Please design the foot of a turntable's tonearm: it carries all that moves the arm, and stops dial (120 degrees) and swing (49). Datum: swing axis and deck surface; y to the rear.

- Two 688 bearings (16 x 5 mm) on the axis, from 3.8 and 18.5 mm up, fitted from above.
- Dial at (25.5, 3): 5.94 mm shaft, 19 mm head with its underside at 20 mm.
- Two levers for the stops to meet, 0.4 to 1.4 mm up, with ends 5 mm wide: the dial's crank, 9 mm between centres, turns from 75 to 195 degrees; the arm's anti-skate lever, 7.5 mm on the swing axis, from 10 (arm on its rest) to -39. Their hubs are 9 and 11 mm across.
- Lift cylinder, 7.04 mm, at (0, -37), with the lift bar's 2.6 mm guide pin at (6.5, -35).
- Camshaft, 8 mm, along x at y = -21.5, height 6.5; its 2.5 mm lever comes up at x = 17.5 and tips 74 degrees forward from upright.
- Rest post, 4.03 mm, at (0, -61).
- Three M3 screws from below at 31 mm radius, at 90, 210 and 330 degrees.

The platter's edge passes 55 mm from the axis. A knock puts 26 N sideways on the axis at 45 mm height and 36 N on the post at 40 mm. Visible; 6,000 a year.

So many seats at different heights suit a casting: at 6,000 a year a die pays against milling a hollow body. I choose A380 aluminium, painted.

The body is a shallow cone, 90 mm across, which leaves 10 mm to the platter. It is cored from below to walls of about 2.5 mm, with drafted bosses under each seat. A raised deck at 23.5 mm runs forward from the bearings to the post, which lies outside the cone, so the deck ends in a free-standing nose.

All upright seats are bored from the top in one set-up, which keeps them parallel. The lower bearing seat is 15.99 mm and the upper one 16.02 mm, so the lower bearing drops freely through the upper seat before it grips. A 1 mm ledge stops it. The upper bearing stands on a 9.7 mm spacer ring between the two and is glued in, as its seat is 0.02 mm too wide to grip.

Open saddles underneath take the camshaft, with two M2 threads for its keeper. The lever has its own slot. Cast pins stop the dial and the arm's swing.

CAD program (CadQuery, mm):

```python
"""Arm base."""

import cadquery as cq
from math import atan2, cos, degrees, hypot, radians, sin, sqrt, tan


def polar(r, angle, centre=(0, 0)):
    return centre[0] + r * cos(radians(angle)), centre[1] + r * sin(radians(angle))


def lean(height, angle):
    return height * tan(radians(angle))


SHEET = 1
BASE_D, BASE_RIM, CONE_D, DECK, NOSE_Z, NOSE_Y, DECK_D, NOSE_D, DECK_DRAFT = 90, 3.5, 41.5, 23.5, 11, -60.5, 28, 20, 6
ROOF, DRAFT = 20, 2.5
BASE_SCREWS = [polar(31, a) for a in (90, 210, 330)]
BEARING_D = 16
BEARING_W = 5
PILLAR_SHOULDER = 3
WAVE_GAP = 0.8
BEARING_Z = PILLAR_SHOULDER + WAVE_GAP
BEARING_SEATS = [(BEARING_D - 0.01, BEARING_Z), (BEARING_D + 0.02, BEARING_Z + BEARING_W)]  # for two 688: the lower passes freely through the upper seat
DIAL = (25.5, 3)
DIAL_D = 19
DIAL_Z = 20
DIAL_SHAFT = 6
LEVER_Z = 0.4
CRANK_R = 9
CRANK_ANGLE = 125
DIAL_RANGE = (-50, 70)
DIAL_RING = 1.35  # the squeezed 1.5 mm O-ring that keeps the dial where it is set
DIAL_MARK = 315  # the ticks, 0 to 4 g, are read against a dot on the base
DIAL_BOSS_Z = LEVER_Z + SHEET + DIAL_RING
SKATE_ANGLE = 10
SWING = 49  # the stylus then stands 37 mm from the spindle; a single's last groove lies at 49 (IEC 60098)
LIFT = (0, -37)
LIFT_GUIDE = (6.5, -35)
LEVER_X = 17.5
CAM_Y = -21.5
CAM_Z = 6.5
CAM_D = 8
CAM_ENDS = (-12, 21)
CYLINDER_D = 7
CYLINDER_Z = 15
GUIDE_D = 3
KEEPER_SCREWS, KEEPER_Z = [(x, -28.5) for x in (-9.5, 9.5)], CAM_Z - CAM_D / 2
BASE_TAPS, TAP_DEPTH = [(3, 2.5, BASE_SCREWS, 0), (2, 1.6, KEEPER_SCREWS, KEEPER_Z)], 7  # thread, core, places, height
POST = (0, -61)
POST_D = 4


def spin(*points):
    """Revolves a profile of (diameter, z) points."""
    return (
        cq.Workplane("XZ")
        .polyline([(d / 2, z) for d, z in points])
        .close()
        .revolve(360, (0, 0, 0), (0, 1, 0))
    )


def rod(d, z0, z1, at=((0, 0),)):
    return cq.Workplane("XY", origin=(0, 0, z0)).pushPoints(at).circle(d / 2).extrude(z1 - z0)


def boss(d, z0, z1, at=((0, 0),), draft=DRAFT):
    """A drafted round, d across at z0."""
    cone = cq.Solid.makeCone(d / 2, d / 2 + lean(z1 - z0, draft), z1 - z0)
    return cq.Workplane("XY", origin=(0, 0, z0)).pushPoints(at).eachpoint(lambda loc: cone.moved(loc), True)


def web(p, q, d, z):
    """A drafted slot from p to q, d across at the roof, that reaches down to z."""
    length = hypot(q[0] - p[0], q[1] - p[1])
    angle = degrees(atan2(q[1] - p[1], q[0] - p[0]))
    return (
        cq.Workplane("XY", origin=((p[0] + q[0]) / 2, (p[1] + q[1]) / 2, ROOF))
        .slot2D(length + d, d, angle)
        .extrude(z - ROOF, taper=DRAFT)
    )


def link(d1, d2, length):
    """Two circles, the second on +x, joined by their tangents."""
    s = (d1 - d2) / 2 / length
    c = sqrt(1 - s * s)
    a, b = (d1 / 2 * s, d1 / 2 * c), (length + d2 / 2 * s, d2 / 2 * c)
    return (
        cq.Workplane("XY")
        .moveTo(a[0], -a[1])
        .lineTo(b[0], -b[1])
        .threePointArc((length + d2 / 2, 0), b)
        .lineTo(*a)
        .threePointArc((-d1 / 2, 0), (a[0], -a[1]))
        .close()
    )


def base_skin():
    grow = 2 * lean(DECK, DECK_DRAFT)
    deck = (
        link(DECK_D + grow, NOSE_D + grow, -NOSE_Y)
        .extrude(DECK, taper=DECK_DRAFT)
        .rotate((0, 0, 0), (0, 0, 1), -90)
    )
    return (
        spin((0, 0), (BASE_D, 0), (BASE_D - 0.4, BASE_RIM), (CONE_D, DIAL_Z), (0, DIAL_Z))
        .union(deck)
        .faces(">Z")
        .edges()
        .chamfer(0.8)
        .union(boss(DIAL_D + 2, 1, DIAL_Z, [DIAL], -1.5))
        .union(boss(1.8, 9.7, 11.6, [polar(12, DIAL_MARK, DIAL)], -12))
    )


def base_hollow():
    stops = [(DIAL, polar(CRANK_R, CRANK_ANGLE + a + side * 34.2, DIAL)) for a, side in zip(DIAL_RANGE, (-1, 1))]  # of the dial
    stops.append(tuple(polar(r, SKATE_ANGLE - SWING - 25.7) for r in (9, 10)))  # of the swing
    channel = (
        cq.Workplane("XY", origin=(0, -26.3, 0))
        .placeSketch(cq.Sketch().rect(21, 32).vertices().fillet(3))
        .extrude(ROOF, taper=4)
    )
    hollow = (
        spin((0, 0), (BASE_D - 5, 0), (BASE_D - 5.3, 2.2), (CONE_D - 2, DIAL_Z - 2.5), (0, DIAL_Z - 2.5))
        .union(channel)
        .union(boss(DIAL_D - 2.5, 0, DIAL_Z - 2.5, [DIAL], -DRAFT))
        .cut(boss(BEARING_D + 4, BEARING_Z - 1, ROOF))
        .cut(boss(7, 0, ROOF, BASE_SCREWS))
        .cut(boss(CYLINDER_D + 4, CYLINDER_Z, ROOF, [LIFT]))
        .cut(web(LIFT_GUIDE, KEEPER_SCREWS[1], 6.5, CYLINDER_Z))  # round the lift bar's guide
        .cut(boss(DIAL_SHAFT + 3, DIAL_BOSS_Z, ROOF, [DIAL]))
        .cut(boss(4, 0.2, ROOF, [pin for _, pin in stops]))
    )
    for start, pin in stops:
        hollow = hollow.cut(web(start, pin, 4, DIAL_BOSS_Z + 0.3))
    hollow = hollow.cut(boss(4.5, KEEPER_Z, ROOF, KEEPER_SCREWS))
    saddles = (  # saddles of the camshaft
        cq.Workplane("XY", origin=(0, 0, ROOF))
        .pushPoints([(x, CAM_Y - 1) for x, _ in KEEPER_SCREWS])
        .slot2D(16, 4.2, 90)
        .extrude(KEEPER_Z - ROOF, taper=DRAFT)
    )
    camshaft = (
        cq.Workplane("YZ", origin=(CAM_ENDS[0] - 1, CAM_Y, KEEPER_Z))
        .slot2D(2 * (CAM_D + 0.2), CAM_D + 0.2, 90)
        .extrude(CAM_ENDS[1] - CAM_ENDS[0] + 2)
    )
    return hollow.cut(saddles).union(camshaft)


def bearing_core():
    return boss(BEARING_D - 2.4, BEARING_Z - 1, DECK, draft=2.2)


def base_casting():
    relief = (  # the bracket's nose stands free
        cq.Workplane("XZ")
        .polyline([(BASE_D / 2 + 0.1, 0), (BASE_D, 0), (BASE_D, NOSE_Z), (BASE_D / 2 + 0.6, NOSE_Z)])
        .close()
        .revolve(360, (0, 0, 0), (0, 1, 0))
        .faces(">Z")
        .edges(cq.selectors.RadiusNthSelector(0))
        .fillet(2.5)
    )
    outline = (
        cq.Sketch()
        .rect(18.6, 23.8)
        .vertices("<Y")
        .fillet(9)
        .reset()
        .vertices(">Y")
        .fillet(2)
        .reset()
    )
    pocket = (
        cq.Workplane("XY", origin=(0, NOSE_Y + 2.5, NOSE_Z - 4))
        .placeSketch(outline)
        .extrude(ROOF + 5 - NOSE_Z, taper=4)
    )
    slot = (  # the lift lever's slot
        cq.Workplane("XY", origin=(LEVER_X, CAM_Y - 5.05, KEEPER_Z))
        .slot2D(14.4, 4.4, 90)
        .extrude(ROOF - KEEPER_Z, taper=DRAFT)
    )
    return (
        base_skin()
        .cut(relief)
        .cut(pocket)
        .union(boss(POST_D + 3, DECK - 7, DECK - 1, [POST]))
        .cut(base_hollow())
        .cut(slot)
        .cut(bearing_core())
        .cut(boss(CYLINDER_D - 0.6, CYLINDER_Z, DECK, [LIFT], -3))
        .cut(boss(DIAL_SHAFT - 0.4, DIAL_BOSS_Z, DIAL_Z, [DIAL], -2.2))
    )


base = base_casting()
for d, z in BEARING_SEATS:
    base = base.cut(rod(d, z, DECK))
base = (
    base.cut(rod(CYLINDER_D, CYLINDER_Z, DECK, [LIFT]))
    .cut(rod(GUIDE_D, CYLINDER_Z, DECK, [LIFT_GUIDE]))
    .cut(rod(POST_D, DECK - 7, DECK, [POST]))
    .cut(rod(DIAL_SHAFT, DIAL_BOSS_Z, DIAL_Z, [DIAL]))
)
for d, core, at, z in BASE_TAPS:
    base = base.cut(rod(d, z, z + TAP_DEPTH, at)).cut(rod(core, z, z + TAP_DEPTH + 1.3, at))

result = base
```
